Gas leaves a vacuum pump's valves through a trough of oil and throws oil upward. This part keeps the oil from the exhaust port in the tank's roof. Datum: the pumping unit's flat top, x from the shaft's centre line, z from the front plate.

- Trough open from x −34 to 18, along z 0 to 149. Nothing in it stands above the top but one 13 mm screw head, centred at x 0 and 5 mm above the top, which reaches from z 0 to 8.
- The front plate rises 16 mm above the top at z 0, and the end plate 13 mm at z 149. The front plate reaches to x ±61; the end plate only to ±36 at its upper edge, sloping out to ±43 at the level of the top.
- Fastening: tapped M5 holes at (32, 50) and (32, 88), given as x and z. The flat there runs from x 18 to 43.
- On the other side the top ends at x −43 and falls away steeply; gas and oil should leave there, downward.
- Tank: roof 23 mm above the top, wall at x −61.
- Up to 33 m³/h of gas, oil mist, water vapour, 75 °C.
- 3,000 pieces yearly.

A roof over the trough, open mainly on the far side, forces the gas to turn down before it can rise to the port. Oil drops cannot follow the turn and run back. One strip of 1 mm stainless 304 does this with four bends. It stands water vapour without paint, and laser cutting needs no tool.

The foot lies on the flat from x 21 to 42, with two 5.5 holes well clear of the first bend. The sheet rises to a roof 13 mm above the top, level with the end plate, and runs across to x −50. There a lip turns down to 1 mm above the top.

Between the lip and the top's edge at −43 a slot of about 6 mm remains. Over 148 mm of length that is roughly 900 mm², so 33 m³/h leaves at about 10 m/s. The sheet stops 0.5 short of both plates, and its roof clears the screw head by 1 mm. To begin beyond the head's reach is no help: a gap of only 4 at the front plate leaves 4 × 70 = 280 mm² open upward. Beside the end plate's sloping edge a plain end leaves another 120 mm² or so, as far as the lip. With the slot's 900 mm² that makes 1,300, so nearly a third of the open area lets gas and oil out without the turn. The roof's end at the end plate therefore has a tab from x −47 to −34, bent down to 1 mm above the top, with a relief cut 1 mm wide on each side of its bend. What stays open is 0.5 × 70 = 35 mm² at each end and about 30 between tab and lip: 100 mm², a tenth of the open area.

The model, in CadQuery:

```python
"""Baffle."""

import cadquery as cq

CLEAR_M5 = 5.5
HV_L = 100
MIDDLE_T = 24
LV_L = 25
STACK_TOP = 82
BAFFLE_SCREWS = [(32, STACK_TOP, z) for z in (50, 88)]
BAFFLE_T, BAFFLE_R, BAFFLE_FROM, BAFFLE_TO = 1, 1, 0.5, HV_L + MIDDLE_T + LV_L - 0.5
TAB_FROM, TAB_TO, RELIEF_W, RELIEF_L = -47, -34, 1, 2.5  # tab that shuts the corner beside the end plate, and the cuts beside its bend
BAFFLE_PATH = [(42, 0.5), (21, 0.5), (21, 13), (-50, 13), (-50, 1)]  # middle of the sheet; y from the pumping unit's flat top

(foot_x, foot_y), (web_x, _), (_, top_y), (lip_x, _), (_, lip_y) = BAFFLE_PATH
half = BAFFLE_T / 2

# corners of the sheet's outline on the inside and the outside of its three long bends
inner = [(web_x + half, foot_y + half), (web_x - half, top_y - half), (lip_x + half, top_y - half)]
outer = [(web_x - half, foot_y - half), (web_x + half, top_y + half), (lip_x - half, top_y + half)]

outline = [
    (foot_x, foot_y - half),
    outer[0],
    inner[1],
    inner[2],
    (lip_x + half, lip_y),
    (lip_x - half, lip_y),
    outer[2],
    outer[1],
    inner[0],
    (foot_x, foot_y + half),
]


def at(corners):
    """Picks the edges that stand on the given corners (x, y)."""
    return lambda e: any(abs(e.Center().x - x) < 0.01 and abs(e.Center().y - y) < 0.01 for x, y in corners)


baffle = (
    cq.Workplane("XY")
    .workplane(offset=BAFFLE_FROM)
    .polyline(outline)
    .close()
    .extrude(BAFFLE_TO - BAFFLE_FROM)
)
baffle = baffle.edges("|Z").filter(at(inner)).fillet(BAFFLE_R)
baffle = baffle.edges("|Z").filter(at(outer)).fillet(BAFFLE_R + BAFFLE_T)

screw_holes = (
    cq.Workplane("XZ")
    .pushPoints([(x, z) for x, _, z in BAFFLE_SCREWS])
    .circle(CLEAR_M5 / 2)
    .extrude(-BAFFLE_T)
)

# the tab takes the place of the roof's end between the relief cuts
tab_x, relief_z = (TAB_FROM + TAB_TO) / 2, BAFFLE_TO - RELIEF_L
relief = (
    cq.Workplane("XY")
    .workplane(offset=relief_z)
    .center(tab_x, top_y)
    .rect(TAB_TO - TAB_FROM + 2 * RELIEF_W, 2 * BAFFLE_T)
    .extrude(RELIEF_L + 1)
)
tab_outline = [  # (y, z)
    (top_y - half, relief_z),
    (top_y + half, relief_z),
    (top_y + half, BAFFLE_TO),
    (lip_y, BAFFLE_TO),
    (lip_y, BAFFLE_TO - BAFFLE_T),
    (top_y - half, BAFFLE_TO - BAFFLE_T),
]
tab = (
    cq.Workplane("YZ")
    .workplane(offset=TAB_FROM)
    .polyline(tab_outline)
    .close()
    .extrude(TAB_TO - TAB_FROM)
)
tab = tab.edges(cq.NearestToPointSelector((tab_x, top_y - half, BAFFLE_TO - BAFFLE_T))).fillet(BAFFLE_R)
tab = tab.edges(cq.NearestToPointSelector((tab_x, top_y + half, BAFFLE_TO))).fillet(BAFFLE_R + BAFFLE_T)

result = baffle.cut(screw_holes).cut(relief).union(tab)
```
